Each of the two toothed steel packs in a stepper rotor is closed by one of these sheets, 4,000 a year, which must hold on by itself until the pack is pressed on its shaft. Relative to the axis, the sheet below has four pegs of 1.22 mm diameter and 0.3 mm height at 5.1 mm by 5.1 mm in each quadrant, whose spacing can be off by 0.05 mm; the shaft is 10.02 mm across with a keyway 1.5 mm wide and 0.8 mm deep. The 50 teeth must continue those of the pack, a quarter pitch from the keyway, and the rotor, ground to 19.9 mm, is slid endwise into a 20 mm stator bore.

Nothing may stand out of the pack's end, so this sheet has holes where the others have pegs. It comes from 0.5 mm M400-50A in a progressive die.

Four tight holes would fight the pegs, because the piercing punches can't match their spacing exactly. One round hole of 1.16 mm grips a peg by 0.06 mm and places the sheet. The opposite hole is a slot, 1.16 x 1.46 mm, pointing at the first. It stops the sheet turning and gives 0.12 mm of travel each way for the 0.05 mm scatter. The other two holes are 1.5 mm and stand clear by 0.14 mm all round.

A key 1.48 mm wide and 0.6 mm high in the bore sets the teeth to the shaft, and the 10 mm bore presses on with 0.02 mm of interference. After the rotor is ground, a 0.3 mm chamfer on the outer edge leads it into the stator, where there is only 0.05 mm a side.

The part in build123d (millimetres):

```python
"""Rotor end lamination. Outermost on its pack; the ground chamfer leads the rotor into the stator."""

import math
from build123d import *

EDGE = 0.3  # chamfer on machined edges
SHEET = 0.5
STATOR_BORE = 20
TOOTH_GAP, TOOTH_FLOOR, TOOTH_DEPTH = 0.8, 0.6, 0.6  # stator and rotor alike
AIR_GAP = 0.05
DIMPLE_H, DIMPLE_TIGHT = 0.3, 0.02  # half-shears: each sheet's pegs are pressed into the next one's pits; the last sheet is pierced
END_GRIP = 0.04  # that sheet's hole and slot are so much narrower than a pit, as only two pegs hold it
END_ROOM = 0.3  # the slot's travel, and what the sheet's other holes are wider than a pit
ROTOR_TEETH = 50
ROTOR_BORE = 10
ROTOR_D = STATOR_BORE - 2 * AIR_GAP
ROTOR_DIMPLE, ROTOR_DIMPLE_AT = 1.2, 5.1
ROTOR_DIMPLES = [(i * ROTOR_DIMPLE_AT, j * ROTOR_DIMPLE_AT) for i in (-1, 1) for j in (-1, 1)]
KEY_W = 1.48
KEY_H = 0.6
TOOTH_SHIFT = 360 / ROTOR_TEETH / 4  # from the key: with the rear pack turned over, the two packs stand half a pitch apart
ON_FLOOR = (Align.CENTER, Align.CENTER, Align.MIN)


def turned(*half_section):
    """A solid of revolution about z from (radius, z) corners."""
    with BuildPart() as body:
        with BuildSketch(Plane.XZ):
            Polygon(*half_section, align=None)
        revolve(axis=Axis.Z)
    return body.part


def tooth_gap(way):
    """Corners of the gap between two teeth: x = 0 is their tips, and its floor lies the given way along x."""
    mouth = TOOTH_GAP + (TOOTH_GAP - TOOTH_FLOOR) / 2
    return [(way * x, way * y) for x, y in ((-TOOTH_DEPTH / 2, -mouth / 2), (TOOTH_DEPTH, -TOOTH_FLOOR / 2), (TOOTH_DEPTH, TOOTH_FLOOR / 2), (-TOOTH_DEPTH / 2, mouth / 2))]


def end_piercing(places):
    """The last sheet of a pack grips one peg in a hole, and the opposite peg in a slot that points at it; the other pegs stand clear.
    Gives the hole's place, the centres of the slot's ends, and the places of the clear holes."""
    hole = places[0]
    opposite = (-hole[0], -hole[1])
    reach = END_ROOM / 2 / math.hypot(*opposite)
    slot = [(opposite[0] * k, opposite[1] * k) for k in (1 - reach, 1 + reach)]
    return hole, slot, [at for at in places if at not in (hole, opposite)]


def interlocked(sketch, d, places, last):
    """A sheet with pegs above and pits below; the last sheet of a pack is pierced instead."""
    with BuildPart() as sheet:
        extrude(sketch, amount=SHEET)
        if last:
            hole, slot, clear = end_piercing(places)
            with BuildSketch():
                with Locations(hole):
                    Circle((d - END_GRIP) / 2)
                SlotCenterPoint(-Vector(hole), slot[1], d - END_GRIP)
                with Locations(clear):
                    Circle((d + END_ROOM) / 2)
            extrude(amount=SHEET, mode=Mode.SUBTRACT)
        else:
            with Locations(places):
                Cylinder(d / 2, DIMPLE_H, align=ON_FLOOR, mode=Mode.SUBTRACT)
            with Locations([(x, y, SHEET) for x, y in places]):
                Cylinder((d + DIMPLE_TIGHT) / 2, DIMPLE_H, align=ON_FLOOR)
    return sheet.part


def rotor_outline(stock=0):
    with BuildSketch() as outline:
        Circle(ROTOR_D / 2 + stock)
        with PolarLocations(ROTOR_D / 2, ROTOR_TEETH, TOOTH_SHIFT):
            Polygon(*tooth_gap(-1), align=None, mode=Mode.SUBTRACT)
    return outline.sketch


def rotor_bore():
    """With the key on +x."""
    with BuildSketch() as bore:
        Circle(ROTOR_BORE / 2)
        with Locations((ROTOR_BORE / 2, 0)):
            Rectangle(2 * KEY_H, KEY_W, mode=Mode.SUBTRACT)
    return bore.sketch


def rotor_sheet():
    with BuildSketch() as sheet:
        add(rotor_outline())
        add(rotor_bore(), mode=Mode.SUBTRACT)
    return sheet.sketch


r = ROTOR_D / 2
with BuildPart() as sheet:
    add(interlocked(rotor_sheet(), ROTOR_DIMPLE, ROTOR_DIMPLES, last=True))
    add(turned((r + EDGE / 2, SHEET - 1.5 * EDGE), (r + EDGE / 2, SHEET + EDGE), (r - 2 * EDGE, SHEET + EDGE)), mode=Mode.SUBTRACT)

result = sheet.part
```
